- Holds the two bearings of a grating's pivot under an optical bench plate. Play or tilt there shifts the wavelength reading.
- Datum: the plate's flat underside, z up. The aluminium plate has a 16 mm hole on the axis and three M3 threads on a 17 mm radius, evenly spaced.
- The bearings are 19 mm across and 6 mm wide, with a 12 mm spacer between their inner rings. The upper outer ring bears on the plate.
- A wave washer, 18.7 mm outside and 15.5 mm inside, presses the lower outer ring upward with 15 N when it is 1 mm high.
- An arm swings below, its top face at z = -27. Its 9 mm hub reaches up to z = -24. A spring pulls its tail, always to the same side.
- 1,000 housings a year.

The two bearings must share one axis, so both sit in a single straight bore. It is 19.02 mm across and cut in the same chucking as the flange's face, which keeps the axis square to the plate. The small clearance lets the lower bearing slide under its washer, and the arm's spring keeps that bearing against one side of the bore. The upper outer ring needn't slide, so it is fixed with retaining compound, which cures with the housing screwed to the plate.

The bearings and spacer take 24 mm and the washer 1 mm, so the bore ends at z = -25 on a 1.5 mm lip. The lip's 16 mm hole supports the washer and lets the arm's hub through. The housing ends at z = -26.5, half a millimetre above the arm.

The body is 26 mm across, leaving 3.5 mm of wall. A 42 mm flange, 4 mm thick, has three 3.4 mm holes for M3 screws. Aluminium matches the plate's expansion and turns quickly.

The part in OpenSCAD (millimetres):

```openscad
// Bearing housing. The wave washer on its lip presses both bearings, through the inner rings' spacer, up against the bench.

$fn = 96;

BEARING_D = 19;
BEARING_W = 6;
SPACER_L = 12;
STACK = 2 * BEARING_W + SPACER_L;
WAVE_H = 1;
HOUSING_LIP = 1.5;
HOUSING_BORE = BEARING_D + 0.02;
PIVOT_SCREWS = [for (a = [0, 120, 240]) [17 * cos(a), 17 * sin(a)]];
eps = 0.01;

// A hole of d from z0 up to z1, at each point.
module hole(d, z0, z1, at) {
    for (p = at)
        translate([p[0], p[1], z0 - eps])
            cylinder(d = d, h = z1 - z0 + 2 * eps);
}

// A body of revolution about z from (radius, z).
module turned(profile) {
    rotate_extrude()
        polygon(profile);
}

r = HOUSING_BORE / 2;
seat = -STACK - WAVE_H;

difference() {
    turned([
        [8, seat - HOUSING_LIP], [13, seat - HOUSING_LIP], [13, -4], [21, -4],
        [21, 0], [r, 0], [r, seat], [8, seat]
    ]);
    hole(3.4, -4, 0, PIVOT_SCREWS);
}
```
